Inside a speed control's brass stem, this piece forms the opening that a tapered needle throttles. Heights run from the underside of the stem's collar. The piece enters from below through a 6.9 mm bore and is held in a 6.8 mm bore from 0 to 2.5 mm; above lies a 6.4 mm chamber with outlet holes centred at 8.6 mm. The needle's 2.77 mm metering taper enters from above, and its 45 degree shoulder must close at 8 mm, with up to 125 N by finger. A rubber check seal with a 3.6 mm bore and a 1.2 mm hub sits round the piece, its skirt reaching 1.8 mm below the hub. Supply air passing that skirt must get down to the port. Pressure is up to 0.9 MPa; 80,000 pieces a year.

The needle's thrust goes straight into this piece, so seat and holder are one turned brass part. The foot is 6.84 mm across: it passes the 6.9 mm bore freely and presses into the 6.8 mm one with 0.04 mm of interference.

The orifice is reamed to 2.8 mm, so the 2.77 mm taper nearly fills it, and a 0.2 mm chamfer at the top matches the needle's shoulder. Below, the bore widens to 3.3 mm. Two cross drillings of 1.8 mm make four windows at 3.5 mm height, which take supply air from under the skirt to the port.

The check seal sits in a groove 3.8 mm across and 1.3 mm long, under a 5.8 mm flange that backs its heel. The weakest section is at the windows: about 2.2 mm² of brass remains, and 125 N puts 57 MPa in it.

The part in FreeCAD (millimetres):

```python
"""Needle seat."""

import math
import FreeCAD as App
import Part
from FreeCAD import Vector

FINE_EDGE = 0.2
DRILL_POINT = 118
COLLAR_L = 2.5
SEAT_BORE_D = 6.8
SEAT_TOP, ORIFICE_D, SEAT_PRESS = 8, 2.8, 0.04  # the press holds 500 N at least; a needle shut by finger pushes with 125 N
SEAT_NECK_D, SEAT_WAY_D, WINDOW_D, WINDOW_Z = 4.3, 3.3, 1.8, 3.5  # four windows lead supply air past the needle
SEAT_FLANGE_D, SEAT_FLANGE_L, SEAT_GROOVE_D, SEAT_GROOVE_L = 5.8, 0.8, 3.8, 1.3  # the flange backs the whole heel of the seal, which lies below the stem's outlet holes
SEAT_GROOVE_Z = SEAT_TOP - SEAT_FLANGE_L - SEAT_GROOVE_L
SEAT_WAY_TOP = WINDOW_Z + WINDOW_D / 2 + FINE_EDGE


def tan(degrees):
    return math.tan(math.radians(degrees))


def point_length(d):
    """How far a twist drill's point reaches beyond its full diameter."""
    return d / 2 / tan(DRILL_POINT / 2)


def half_section(*corners):
    """A face in the XZ plane through corners given as (diameter, z)."""
    points = [Vector(d / 2, 0, z) for d, z in corners]
    return Part.Face(Part.makePolygon(points + points[:1]))


# Seat and holder are one brass piece: a pressed plastic holder would not bear the needle's thrust
foot_d = SEAT_BORE_D + SEAT_PRESS
seat = half_section(
    (SEAT_WAY_D, 0),
    (foot_d, 0),
    (foot_d, COLLAR_L - FINE_EDGE / 2),
    (foot_d - FINE_EDGE, COLLAR_L),
    (SEAT_NECK_D, COLLAR_L),
    (SEAT_NECK_D, SEAT_GROOVE_Z),
    (SEAT_GROOVE_D, SEAT_GROOVE_Z),
    (SEAT_GROOVE_D, SEAT_GROOVE_Z + SEAT_GROOVE_L),
    (SEAT_FLANGE_D, SEAT_GROOVE_Z + SEAT_GROOVE_L),
    (SEAT_FLANGE_D, SEAT_TOP - FINE_EDGE),
    (SEAT_FLANGE_D - 2 * FINE_EDGE, SEAT_TOP),
    (ORIFICE_D + 2 * FINE_EDGE, SEAT_TOP),
    (ORIFICE_D, SEAT_TOP - FINE_EDGE),
    (ORIFICE_D, SEAT_WAY_TOP + point_length(SEAT_WAY_D - ORIFICE_D)),
    (SEAT_WAY_D, SEAT_WAY_TOP),
).revolve(Vector(0, 0, 0), Vector(0, 0, 1), 360)

for across in (Vector(0, 1, 0), Vector(1, 0, 0)):
    start = Vector(0, 0, WINDOW_Z) - across * (foot_d / 2)
    seat = seat.cut(Part.makeCylinder(WINDOW_D / 2, foot_d, start, across))

result = seat
Part.show(result)
```
